- The upper fixture of a car-carrying vehicle stands on four posts and is exchanged for other car models. This part is the post's seat on the lifting platform.
- Below: a platform beam, a steel tube 100 mm wide with a 6 mm wall. The part sits on top.
- Above: the post's foot plate, 180 x 120 mm and 12 mm thick. It has four M10 screws at ±72 mm along the beam and ±25 mm across it.
- Load: up to 12.5 kN down on each seat, and side loads when the vehicle brakes.
- The screws must go in from above, as nobody can reach a nut inside the tube. They are undone at each change of fixture.
- 400 a year.

The tube's 6 mm wall would give an M10 thread only four turns, too few for screws that are undone again and again. A thicker piece on top must hold the threads.

I take S355 flat bar of 80 x 15 mm, a stock size, so the only cut is a saw cut at 180 mm. The length matches the post's foot plate. At 80 mm wide it leaves the beam's rounded edges, 10 mm on each side, for the weld.

Four M10 threads go right through. A 25 mm screw passes the 12 mm foot and has 13 mm in the pad, so it ends before it reaches the tube.

CAD program (FreeCAD, mm):

```python
"""Post pad."""

import FreeCAD as App
import Part
from FreeCAD import Vector

NOSE_X = 2190
TAPPED_BAR = (80, 15)
SHOE = (180, 120)
SHOE_BOLTS = [(x, y) for x in (-72, 72) for y in (-25, 25)]


def holes(shape, diameter, points):
    """Holes square to a plane, right through."""
    return shape.cut([
        Part.makeCylinder(diameter / 2, 2 * NOSE_X, Vector(x, y, -NOSE_X))
        for x, y in points
    ])


pad = Part.makeBox(SHOE[0], *TAPPED_BAR, Vector(-SHOE[0] / 2, -TAPPED_BAR[0] / 2, 0))
pad = holes(pad, 10, SHOE_BOLTS)

result = pad
Part.show(result)
```
